A million of these a year will each hold one 1/2 in drive socket upright on a rail. The socket may stand loose, or be locked by hand without a tool.

Datum: the underside of the rail's flange, on its centreline.
- Flange: 24.6 mm wide over upright ridges that are 1.27 apart and 0.4 deep. It is 2.3 thick at the edge and 3.4 in the middle.
- Free room: 3 mm below the flange, 15 mm to each side. Along the rail, sockets may stand 22 mm apart.
- Socket: square 12.76 to 13.03 across flats, 16 deep. Each wall has a round recess 6 across and at least 0.8 deep, centred 8 from the mouth.
- A locked, oily socket must resist a 25 N pull.
- The clip goes on from above, moves by hand from ridge to ridge, and keeps its place under 3 N along the rail.
- Damp, oily workshops.

Since the squares vary by 0.27 mm, a rigid post can't grip them all, so the post carries its own springs. It is 12.5 mm across flats, with alternate corners rounded so that a socket turns on it. The sharp corners, 13.7 across, are the stop.

Two arms, 1.8 mm thick, carry bumps 13.9 mm across. These enter the recesses by at least (13.9 − 13.03)/2 = 0.43 mm. I expect about 28 N of hold in the worst socket, to be tested. Turning bends an arm 0.52 mm, up to 4 % strain, which calls for conditioned nylon: PA6.

The post stands on a 1.7 mm arched saddle with two hooked legs. A pull bows the saddle and turns the hooks inward. A round tooth in each leg lies free between ridges and must spread the leg 0.25 mm to pass one.

It is injection moulded, opening along the rail. Each half forms the hollow behind one arm, so a million a year need no slides.

CAD program (FreeCAD, mm):

```python
"""Clip."""

import FreeCAD as App
import Part
from FreeCAD import Vector
from math import acos, cos, degrees, radians, sin, tan

DRAFT = 1
PLAY = 0.25  # between moulded faces that slide
RIDGE_W = 24.6
CLIP_L, CLIP_W = 13, 28
SADDLE_Z, SADDLE_T, ARCH, SADDLE_R = 5.4, 1.7, 1.5, 0.6  # pressed hard, the saddle lands on the rail's crown
LEG_Z, LEG_R = -2.2, 0.9
SHOULDER_Y, SHOULDER_Z, SHOULDER_R = 10.5, 2.65, 0.5  # bears on the flange's edge
HOOK_Y, HOOK_LAND, HOOK_MOUTH, LEG_PLAY = 11.6, 0.3, 12.8, 0.15  # the hooks snap on anywhere along a rail
TOOTH_R, TOOTH_Z = 0.9, 0.6  # a round tooth low in each leg, where the leg gives most
TOOTH_GRIP = 0.25  # each leg spreads by this to pass a ridge, under a push of 10 N (conditioned) to 35 N (dry)
POST_AF, POST_H = 12.5, 16  # enters the ISO 1174-1 12.5 (1/2 in) drive square: 12.76 to 13.03 across flats, 16 deep
RECESS_Z = 8  # that square's ball recesses, 6 across, lie this deep
DOME_R, TOP_R, FOOT_R = 28, 0.3, 0.7
LOCK_TURN = 42  # clockwise, from loose to locked; the square's play adds 4 to 12
CAM_SPAN, CAM_ANGLE = 13.8, 20  # the square's flats ride 0.4 to 0.5 over a corner of each arm, half way through the turn
CAM_HEEL = (-2.7, -6.1)  # where the arm's raised face fades into the post
BUMP_SPAN, BUMP_R, BUMP_DROP = 13.9, 4, 1.5  # the bumps' lower edges bear on the flanks of recesses 0.8 deep or more, and hold over 25 N
ARM_TIP, ARM_H = 3.3, 8.2
ARM_ROOT = -3.6  # the slots run just past the stop corner, which eases the root
HOLLOW_H, HOLLOW_R = 12.8, 0.6
ARM_T, KNEE_X, KNEE_R = 1.8, -2.1, 2.5  # the arm runs on into the post's wall, which bends with it
HOLLOW_END, POST_WEB = -4.5, 2.6
SLOPE = tan(radians(DRAFT))


def arc(centre, radius, start, end):
    """Three points of an arc in a plane across x."""
    return [
        centre + Vector(0, radius * cos(radians(angle)), radius * sin(radians(angle)))
        for angle in (start, (start + end) / 2, end)
    ]


def outline(*parts):
    """A closed wire; each part lists one corner, or the three points of an arc."""
    edges = []
    for part, following in zip(parts, parts[1:] + parts[:1]):
        if len(part) == 3:
            edges.append(Part.Arc(*part).toShape())
        if (following[0] - part[-1]).Length > 1e-6:
            edges.append(Part.makeLine(part[-1], following[0]))
    return Part.Wire(edges)


def nearest_edge(shape, point):
    """The edge whose middle lies nearest to a point."""
    return min(shape.Edges, key=lambda edge: (edge.CenterOfMass - point).Length)


def post():
    """An octagon with every second corner rounded off: a socket turns over those, and stops at the others."""
    r, half_stop = POST_AF / 2, (90 - LOCK_TURN) / 2

    def at(angle, radius=r):
        return Vector(radius * cos(radians(angle)), radius * sin(radians(angle)), SADDLE_Z - SADDLE_T / 2)

    parts = []
    for start in range(-DRAFT, 270, 90):
        end = start + LOCK_TURN
        parts.append([at(start), at(start + LOCK_TURN / 2), at(end)])
        parts.append([at(end + half_stop, r / cos(radians(half_stop)))])
    blank = Part.Face(outline(*parts)).extrude(Vector(0, 0, POST_H + SADDLE_T))
    # lying on its side, which keeps the sphere's poles and seam off the top
    dome = Part.makeSphere(DOME_R).rotated(Vector(), Vector(0, 1, 0), 90)
    blank = blank.common(dome.translated(Vector(0, 0, SADDLE_Z + POST_H - DOME_R)))
    top = max(blank.Faces, key=lambda face: face.CenterOfMass.z)
    return blank.makeFillet(TOP_R, top.Edges)


def cam():
    """The face of one cam arm: a corner that the socket clicks over, and the bump for its recess."""
    r, z, corner = POST_AF / 2, SADDLE_Z + RECESS_Z, CAM_SPAN / 2
    x, y = corner * sin(radians(CAM_ANGLE)), -corner * cos(radians(CAM_ANGLE))
    bevel_h = ARM_H + HOLLOW_H
    # bevelled at the top, so a socket goes on at any angle
    bevel = Part.makeCone(r + bevel_h, r, bevel_h, Vector(0, 0, z + ARM_H / 2 - bevel_h))
    points = [(x, y), (x + x, y + x), (0, 0), CAM_HEEL, (0, y - x * SLOPE)]
    base = z - (ARM_H + HOLLOW_H) / 4
    face = Part.Face(outline(*[[Vector(px, py, base)] for px, py in points])).extrude(Vector(0, 0, HOLLOW_H))
    face = face.makeFillet(TOP_R, [nearest_edge(face, Vector(x, y, z))]).common(bevel)

    inside = Part.makeBox(
        4 * BUMP_R, 4 * BUMP_R, 4 * BUMP_R, Vector(-2 * BUMP_R, ARM_T / 4 - r, z - 2 * BUMP_R)
    )
    centre = Vector(0, BUMP_R - BUMP_SPAN / 2, z)
    bump = (
        Part.makeCylinder(BUMP_R, BUMP_DROP, centre - Vector(0, 0, BUMP_DROP))
        .fuse(Part.makeSphere(BUMP_R, centre, Vector(0, 0, 1), 0, 90, 360))
        .cut(inside)
    )
    return face.fuse(bump)


def hollow():
    """The room behind one cam arm, which also frees its top, bottom and tip; it opens toward +x."""
    r, z, slot = POST_AF / 2, SADDLE_Z + RECESS_Z, (HOLLOW_H - ARM_H) / 2
    back = ARM_T - r
    # with the wall that it grows from
    points = [(KNEE_X, back), (-r, back + r + KNEE_X), (-r, -POST_AF), (ARM_TIP, -POST_AF),
              (ARM_TIP, back - (ARM_TIP - KNEE_X) * SLOPE)]
    arm = Part.Face(outline(*[[Vector(x, y, 0)] for x, y in points])).extrude(Vector(0, 0, 2 * z))
    arm = arm.makeFillet(KNEE_R, [nearest_edge(arm, Vector(KNEE_X, back, z))])
    for way in (1, -1):  # round-ended slots
        profile = outline(
            [Vector(slot / 2, 0, -slot / 2), Vector(0, 0, 0), Vector(slot / 2, 0, slot / 2)],
            [Vector(POST_AF, 0, slot / 2)],
            [Vector(POST_AF, 0, -slot / 2)],
        )
        arm = arm.cut(
            Part.Face(profile)
            .extrude(Vector(0, -POST_AF, 0))
            .rotated(Vector(), Vector(0, 1, 0), way * DRAFT)
            .translated(Vector(ARM_ROOT, 0, z + way * (ARM_H + slot) / 2))
        )

    def room_end(x):
        inset = (CLIP_L / 2 - x) * SLOPE
        middle = Vector(x, -(POST_WEB + r) / 2, z)
        dy, dz = r / 2 - HOLLOW_R, HOLLOW_H / 2 - HOLLOW_R
        return outline(*[
            arc(middle + Vector(0, y, h), HOLLOW_R - inset, angle, angle + 90)
            for y, h, angle in ((dy, dz, 0), (-dy, dz, 90), (-dy, -dz, 180), (dy, -dz, 270))
        ])

    room = Part.makeLoft([room_end(CLIP_L / 2), room_end(HOLLOW_END)], True, True)
    return room.cut(arm)


out, leg, under = CLIP_W / 2, RIDGE_W / 2 + LEG_PLAY, SADDLE_Z - SADDLE_T
wing, land = under - ARCH * (SHOULDER_Y / out) ** 2, -PLAY - HOOK_LAND

# the saddle is the spring for the hooked legs
arch_r = (out ** 2 + ARCH ** 2) / (2 * ARCH)
eave_y = out - SADDLE_R
eave_angle = degrees(acos(eave_y / (arch_r - SADDLE_R)))
eave_z = SADDLE_Z - arch_r + eave_y * tan(radians(eave_angle))
hook = [
    [Vector(0, SHOULDER_Y, SHOULDER_Z)],
    arc(Vector(0, leg - SHOULDER_R, SHOULDER_Z - SHOULDER_R), SHOULDER_R, 90, 0),
    [Vector(0, leg, -PLAY)],
    [Vector(0, HOOK_Y, -PLAY)],
    [Vector(0, HOOK_Y, land)],
    [Vector(0, HOOK_MOUTH, LEG_Z)],
    # heels and eaves
    arc(Vector(0, out - LEG_R, LEG_Z + LEG_R), LEG_R, -90, 0),
    arc(Vector(0, eave_y, eave_z), SADDLE_R, 0, eave_angle),
]
other_hook = [[Vector(0, -p.y, p.z) for p in reversed(part)] for part in reversed(hook)]
section = outline(
    [Vector(0, -SHOULDER_Y, wing), Vector(0, 0, under), Vector(0, SHOULDER_Y, wing)],
    *hook,
    [hook[-1][-1], Vector(0, 0, SADDLE_Z), other_hook[0][0]],
    *other_hook,
)

# drafted from the middle toward both ends
end = section.makeOffset2D(-CLIP_L * tan(radians(DRAFT / 2)), 2).Wires[0].translated(Vector(CLIP_L, 0, 0))
clip = Part.makeLoft([section, end], True, True)
clip = clip.fuse(clip.mirror(Vector(), Vector(1, 0, 0)))

reach = POST_AF / 2 + FOOT_R
clip = clip.fuse(post())
foot = []
for edge in clip.Edges:
    middle = edge.CenterOfMass
    if abs(middle.x) < reach and abs(middle.y) < reach and abs(middle.z - SADDLE_Z) < SADDLE_T / 2:
        foot.append(edge)
clip = clip.makeFillet(FOOT_R, foot).common(
    Part.makeBox(CLIP_L, 2 * CLIP_W, 4 * POST_H, Vector(-CLIP_L / 2, -CLIP_W, -2 * POST_H))
)

for turn in (0, 180):
    clip = clip.fuse(cam().rotated(Vector(), Vector(0, 0, 1), turn))
    clip = clip.cut(hollow().rotated(Vector(), Vector(0, 0, 1), turn))

tooth_y = RIDGE_W / 2 + TOOTH_R - TOOTH_GRIP
tooth_foot = land + HOOK_LAND / 2
teeth = [
    Part.makeCylinder(TOOTH_R, TOOTH_Z - tooth_foot, Vector(0, y, tooth_foot))
    for y in (-tooth_y, tooth_y)
]

result = clip.fuse(teeth).removeSplitter()
Part.show(result)
```
